A spring-driven desoldering pump is closed at the back by a cap that guides the plunger rod and houses the firing button. The user takes it off by hand to service the piston. Measure from the barrel's rear face, rearwards positive.

- Barrel: 20 mm outside, M18 × 0.75 inside, 7.5 mm deep.
- Rod: 5 mm, sliding on the axis. At full push its full thickness ends at −1.95 mm, and it must still be guided there.
- Button: 7.2 mm round, crossing the axis squarely at 5.25 mm. Its foot must stop 8.3 mm beyond the axis, where a 4 mm spring also stands. It passes on 21 N along the rod, and a finger presses with up to 50 N.
- Rubber buffer round the rod, resting at −3 mm and swelling to 11.2 mm across.
- Knob: lands at 10.5 mm with up to 100 N.
- Air behind the piston must escape through at least 5 mm², never covered by the buffer.
- Yearly need: 30,000.

Thread, shoulder and rod hole must share an axis, so the cap is turned from 6061-T6 bar, with the hole reamed to 5.1 mm. The button's bore and the vents are milled. Tumbling and grey anodising finish it.

A 15.5 mm recess, 3 mm deep in the threaded end, takes the buffer. It goes no deeper, because at full push only 1.05 mm of the full 5 mm rod is left in the guide.

The button's bore is 7.4 mm, 0.1 mm clear all round. It is blind, so its flat floor stops the button and seats the spring, with 1.7 mm of metal behind the middle. It leaves 4.55 mm of rod guide in front and 1.55 mm behind.

Two 2 mm vents give 6.3 mm². They sit 6.7 mm off the axis, at right angles to the button: their inner edges are at 5.7 mm, just outside the swollen buffer's 5.6 mm, and 2 mm from the button's bore.

CAD program (CadQuery, mm):

```python
"""Rear cap. z = 0 is the shoulder that bears on the barrel; the button's bore opens toward -x."""

import cadquery as cq

BODY_D = 20
EDGE = 0.2  # break on edges that show
THREAD_D = 18
PLUG_L = 6  # over five turns of thread bear
RELIEF_D, RELIEF_L = 17, 1.5
PLUG_CHAMFER = 0.5
CAP_L, CAP_CHAMFER = 10.5, 0.4
CAP_RECESS_D, CAP_RECESS_DEPTH = 15.5, 3  # leaves the shank in its guide at full push
GUIDE_D = 5.1  # reamed
BUTTON_BORE_D, BUTTON_AT = 7.4, CAP_L / 2
BUTTON_FLOOR = 8.3  # under the axis
VENT_D, VENT_R = 2, 6.7  # two holes, clear of the squeezed buffer, let out the air behind the piston

plug = (
    cq.Workplane("XY", origin=(0, 0, -PLUG_L))
    .circle(THREAD_D / 2)
    .extrude(PLUG_L - RELIEF_L)
    .faces("<Z")
    .edges()
    .chamfer(PLUG_CHAMFER)
    .faces(">Z")
    .workplane()
    .circle(RELIEF_D / 2)
    .extrude(RELIEF_L)
)

button_bore = (
    cq.Workplane("YZ", origin=(BUTTON_FLOOR, 0, BUTTON_AT))
    .circle(BUTTON_BORE_D / 2)
    .extrude(-BODY_D)
)

cap = (
    cq.Workplane("XY")
    .circle(BODY_D / 2)
    .extrude(CAP_L)
    .faces(">Z")
    .edges()
    .chamfer(CAP_CHAMFER)
    .faces("<Z")
    .edges()
    .chamfer(EDGE)
    .union(plug)
    .faces("<Z")
    .workplane()
    .hole(CAP_RECESS_D, CAP_RECESS_DEPTH)
    .faces(">Z")
    .workplane()
    .hole(GUIDE_D)
    .pushPoints([(0, VENT_R), (0, -VENT_R)])
    .hole(VENT_D)
    .cut(button_bore)
)

result = cap
```
